Three small drives in a toy robot each need a gear on the motor's shaft, which makes 150,000 a year. The shaft is 2 mm thick, knurled, and ends 9.5 mm from the motor's face. The wheel has 30 straight teeth of module 0.5 with a 20° pressure angle and is 3.2 mm wide; its axis crosses the shaft's at right angles, 10 mm away and 9 mm from the motor's face. A channel of 3.2 mm radius is free up to 13.4 mm from that face, and the motor's nose takes the first 1.6 mm. The part turns at 7,500 rpm in grease, takes up to 5.5 N of thrust either way when a drive jams, and must hold the wheel still when the motor is off.

The wheel's pitch radius is 7.5 mm, so the worm's is 2.5 mm. A single start of module 0.5 then has a lead of 1.57 mm and a lead angle of atan(1.57/15.7) = 5.7°. Greased acetal has a friction angle of about 8° at rest, so the wheel should not drive it back; that is to be tested with the real grease.

Acetal runs quietly and needs no cutting. The mould parts along the axis, but a plain thread does not leave it freely: within 15° to 20° of each parting line the helix outweighs the flanks' 20° lean, and makes an undercut of up to 0.04 mm. So the flanks are cut back from each parting line until they run straight along the pull, which takes up to 0.05 mm off the thread and reaches up to 37° round from the line. The cut goes 0.12 mm below the thread's root and leaves a flat there, so that the flanks' feet come free too. At the far end of each cut the thread then climbs at about 11°, more than the friction angle, so a wheel that stops there can slip back by up to 0.14 mm, or 1°, before the flatter flank holds it; the test with the real grease needs worms cut this way. A slide forms the bore.

The worm is 10 mm long and 5.7 mm across, and starts 3 mm from the motor's face, clear of its nose. The bore is 1.94 mm, a press fit on the knurl, and blind after 6.5 mm. Its floor meets the shaft's end, so it sets the worm's position and takes the thrust one way; the press fit takes it the other way. The thread's root is 3.8 mm across, which leaves 0.9 mm of wall round the bore, and 0.8 mm at the flats.

The model, in build123d:

```python
"""Worm. Single start, module 0.5, right-handed; pressed on a motor's shaft.

z = 0 is the worm's middle, 8 mm from the motor's face, and z points away from the motor."""

import math
from build123d import *

RIB_DRAFT = 0.6
LEAD_IN = 0.4  # chamfer of the bore's mouth
WORM_WHEEL = (0.5, 30, 0)
PRESSURE_ANGLE = 20
PIN_D = 2
WORM_D = 5
WORM_LONG = 10
MOTOR_SHAFT = 9.5
WORM_GAP = 2.5
ROOT_FLAT, RELIEF_LONG = 1.78, 4  # the cuts at the parting lines: their floor's distance from the axis, and their length along the pull


def post(x, y, z0, z1, d, grow=RIB_DRAFT):
    """A boss or cored hole along z: d across at z0, opening by its draft toward z1."""
    high, at = abs(z1 - z0), Plane((x, y, z0), x_dir=(0.6, 0.8, 0), z_dir=(0, 0, z1 - z0))
    return Solid.make_cone(d / 2, d / 2 + high * math.tan(math.radians(grow)), high, at) if grow else Solid.make_cylinder(d / 2, high, at)


def lead_in(z, way, d, x=0, y=0):
    """What a chamfer takes from the mouth, at z, of a bore that runs that way."""
    return post(x, y, z, z + way * (LEAD_IN + 0.1), d + 2 * LEAD_IN, -45)


def shaft_seat(z0, z1):
    """A blind bore, pressed on a motor's knurled shaft until that meets its floor."""
    return post(0, 0, z0, z1, PIN_D - 0.06, 0).fuse(lead_in(z0, 1, PIN_D - 0.06))


WORM_MIDDLE = WORM_LONG / 2 + WORM_GAP + 0.5

m = WORM_WHEEL[0]
lead, r, slope = math.pi * m, WORM_D / 2, math.tan(math.radians(PRESSURE_ANGLE))
half = lambda radius: lead / 4 + 0.02 + (radius - r) * slope
groove = lambda floor: Face(Wire.make_polygon([(q, 0, way * half(q)) for q, way in ((floor, -1), (r + 1.02 * m, -1), (r + 1.02 * m, 1), (floor, 1))]))
turn = Solid.sweep(groove(r - 1.2 * m), Edge.make_helix(lead, lead, r), is_frenet=True)
# The mould parts in the plane x = 0. Across it the groove is cut straight along the pull, so that the flanks come free
relief = Pos(0, -RELIEF_LONG / 2, 0) * Solid.extrude(groove(ROOT_FLAT), Vector(0, RELIEF_LONG, 0))
with BuildPart() as worm:
    Cylinder(r + 0.7 * m, WORM_LONG, rotation=(0, 0, 40))
    for k in range(-4, 4):
        add(Pos(0, 0, k * lead) * turn, mode=Mode.SUBTRACT)
    crossings = [k / 2 + 0.25 for k in range(-7, 7)]  # of the groove and the parting plane, in turns
    add([Pos(0, 0, k * lead) * Rot(0, 0, 360 * k) * relief for k in crossings], mode=Mode.SUBTRACT)
    add(shaft_seat(-WORM_LONG / 2, MOTOR_SHAFT - WORM_MIDDLE), mode=Mode.SUBTRACT)

result = worm.part
```
